- **Function:** carries the two upper wire-feed rolls of a bolt press and presses them onto the wire.
- **Datum:** x = 0 midway between the rolls, y = 0 and z = 0 on the wire's axis.
- **Shafts:** axes at x = ±200, z = 120; each runs in two bushes, 70 outside and 60 long. Roll hubs end at y = 44.8, gears begin at y = 245.2.
- **Housing:** open from above, with walls at x = ±280. A groove in each wall, y = 115 to 175, is 20 deep. Floor at z = −10, bridge above at z = 260.
- **Cylinder:** on the bridge at x = 0, y = 145; it pushes down with up to 4.7 kN. Its 25 mm rod ends in a shoulder at z = 253 and an M20 x 1.5 stud 26 long.
- **Travel:** 5 up from rest, with no twist that would walk the wire out of its grooves.
- **Oil and scale; 20 a year.**

The wire pushes up at y = 0, but the cylinder pushes down at y = 145. That leaves 4.7 kN x 0.145 m = 680 N m trying to tip the yoke. Tongues on both ends resist it in the housing's grooves. They are 265 mm high, taller than the 180 mm body, because a longer guide tips less. Each has 0.04 mm of play on either flank.

The tongues rest on the floor at z = −10 and end at 255, which leaves the 5 mm of lift under the bridge. A rib joins them above and below the body, and its upper part holds the cylinder's M20 x 1.5 thread.

Grey iron suits a stiff, chunky part that slides, and a casting gives body, rib and tongues in one piece. A window 250 x 110 mm between the shafts saves weight and leaves 35 mm above and below. With 4.7 kN over a 400 mm span, the upper strip sees under 12 N/mm² even without the rib.

The two 70 mm bores, the tongues, the body's ends and faces, and the cylinder's thread and seat are machined after stress relief. The ends have only 0.08 mm of play each in the housing, and the faces clear hubs and gears by 0.2 mm.

CAD program (CadQuery, mm):

```python
"""Feed yoke. The brief's datum lies at x = 1430, y = 335, z = 0 here."""

import cadquery as cq

RUN = 0.08
FEED_X = 1430
FEED_SPAN = 400
FEED_MODULE = 5
ROLL_TEETH = 48

PISTON_THREAD = (20, 1.5)
ROD_OUT = 45
FEED_R = FEED_MODULE * ROLL_TEETH / 2
FEED_ROLLS = (FEED_X - FEED_SPAN / 2, FEED_X + FEED_SPAN / 2)
FEED_BOX, FEED_TOP, YOKE_HALF, YOKE_LIFT, YOKE_SEAT, YOKE_WAY, TONGUE = (380, 580), 260, 280, 5, -10, (450, 510), 20

seat = FEED_TOP + 38.1 - ROD_OUT
top = FEED_TOP - YOKE_LIFT
mid_y = sum(FEED_BOX) / 2
depth = FEED_BOX[1] - FEED_BOX[0]

body = cq.Workplane("XY", origin=(FEED_X, mid_y, 30)).box(
    2 * (YOKE_HALF - RUN), depth, 180, centered=(True, True, False)
)
tongue = cq.Workplane("XY", origin=(FEED_X, sum(YOKE_WAY) / 2, YOKE_SEAT)).box(
    2 * (YOKE_HALF + TONGUE - 1),
    YOKE_WAY[1] - YOKE_WAY[0] - RUN,
    top - YOKE_SEAT,
    centered=(True, True, False),
)
window = (
    cq.Workplane("XZ", origin=(FEED_X, mid_y, 120))
    .rect(250, 110)
    .extrude(depth / 2, both=True)
    .edges("|Y")
    .fillet(30)
)
roll_bores = (
    cq.Workplane("XZ", origin=(0, mid_y, 0))
    .pushPoints([(x, FEED_R) for x in FEED_ROLLS])
    .circle(70 / 2)
    .extrude(depth / 2, both=True)
)

yoke = (
    body.union(tongue)
    .cut(window)
    .cut(roll_bores)
    .copyWorkplane(cq.Workplane("XY", origin=(FEED_X, mid_y, top)))
    .pushPoints([(0, 0)])
    .cboreHole(PISTON_THREAD[0], 32, top - seat, top - seat + 32)
)

result = yoke
```
